- Front or rear wall of the box that forms a robot's pelvis. The same wall should serve in both places. 80 a year.
- Datum: the hip axis, which runs from side to side.
- Neighbours: a top plate at +56 mm, a bottom plate at −56, side plates at ±66.5. Their 4.5 mm holes lie 60 mm from the axis, fore and aft: at ±39 in top and bottom, and at −6, +20 and +46 high in the sides.
- Two drums, 110 mm across, fill the box along the axis. Plugs and cable clamps on them stand out through the rear wall, up to 20 mm either side of the middle and 25 above and below the axis.
- The legs swing under the lower corners: keep inside a line from 68 mm out at −12 to 47 out at −56.
- The robot is held by the bottom plate. It weighs 58 kg, and may be pushed with up to 185 N, 513 mm above that plate.

The wall ties four plates together and must leave its middle open, so it becomes an arch. I mill it from 8 mm 6061 plate. It starts 56 mm from the axis, 1 mm outside the drums, which centres the neighbours' holes in its edges.

The opening is 64 mm wide and reaches from the lower edge to 40 above the axis, with 12 mm corners. Plugs and clamps pass with 12 mm to spare at each side. The crown above keeps 16 mm.

Below −14 the sides slope in to ±45, to let the legs past. That leaves two feet, 13 mm wide at the bottom. A sideways push gives 95 N·m, half to each wall; over 78 mm that is about 610 N a foot, and the weight adds 142. On some 90 mm² round the screw hole this is 8 MPa.

M4 threads are cut into the edges: two above, two below and three in each side.

The model, in CadQuery:

```python
"""Pelvis wall. An arch between the two sides, in front and behind, that the top and the bottom are screwed to. The hip axis runs along x at y = 0, z = 667 (HIP_Z); the wall is drawn in its front place, toward -y."""

import cadquery as cq

LARGE_LENGTH = 66  # mounting face to rear face
PITCH = {2: 0.4, 2.5: 0.45, 3: 0.5, 4: 0.7, 5: 0.8, 6: 1, 8: 1.25, 10: 1.5}
TAP_DRILL = {2: 1.6, 2.5: 2.05, 3: 2.5, 4: 3.3, 5: 4.2, 6: 5, 8: 6.8, 10: 8.5}
HIP_Z = 667
PELVIS_HALF = LARGE_LENGTH + 0.5  # two hip pitch modules back to back
PELVIS_ROOM, PELVIS_T = 56, 8
PELVIS_WAIST, PELVIS_CHIN, PELVIS_ARCH = -14, 45, (32, 40)  # below the waist the pelvis narrows, so that a swung leg can roll inward
WALL_SCREWS = (-6, 20, 46)
WALL_SCREW_X = 39


def tapped(body, plane, points, thread, depth):
    """A blind thread, with the drilled hole that runs on under it."""
    places = cq.Workplane(plane).pushPoints(points)
    threads = places.circle(thread / 2).extrude(-depth)
    drills = cq.Workplane(plane).pushPoints(points).circle(TAP_DRILL[thread] / 2).extrude(-(depth + 2 * PITCH[thread]))
    return body.cut(threads).cut(drills)


def both_sides(*corners):
    """Corners on the +x side, in order, and their mirror images back again."""
    return (*corners, *((-c[0], *c[1:]) for c in reversed(corners)))


WALL_Y = PELVIS_ROOM + PELVIS_T / 2

top, bottom, (half, crown) = HIP_Z + PELVIS_ROOM, HIP_Z - PELVIS_ROOM, PELVIS_ARCH

arch = (
    cq.Workplane("XZ", origin=(0, -PELVIS_ROOM, 0))
    .center(0, (HIP_Z + crown) / 2)
    .rect(2 * half, HIP_Z + crown)
    .extrude(PELVIS_T)
    .edges("|Y")
    .fillet(12)
)
part = (
    cq.Workplane("XZ", origin=(0, -PELVIS_ROOM, 0))
    .polyline(both_sides((PELVIS_HALF, top), (PELVIS_HALF, HIP_Z + PELVIS_WAIST), (PELVIS_CHIN, bottom)))
    .close()
    .extrude(PELVIS_T)
    .cut(arch)
)

for side in (1, -1):
    plane = cq.Plane(origin=(side * PELVIS_HALF, -WALL_Y, HIP_Z), xDir=(0, 0, 1), normal=(side, 0, 0))
    part = tapped(part, plane, [(z, 0) for z in WALL_SCREWS], 4, 11.5)

for z, way in ((top, 1), (bottom, -1)):
    plane = cq.Plane(origin=(0, -WALL_Y, z), xDir=(1, 0, 0), normal=(0, 0, way))
    part = tapped(part, plane, [(WALL_SCREW_X, 0), (-WALL_SCREW_X, 0)], 4, 9.5)

result = part
```
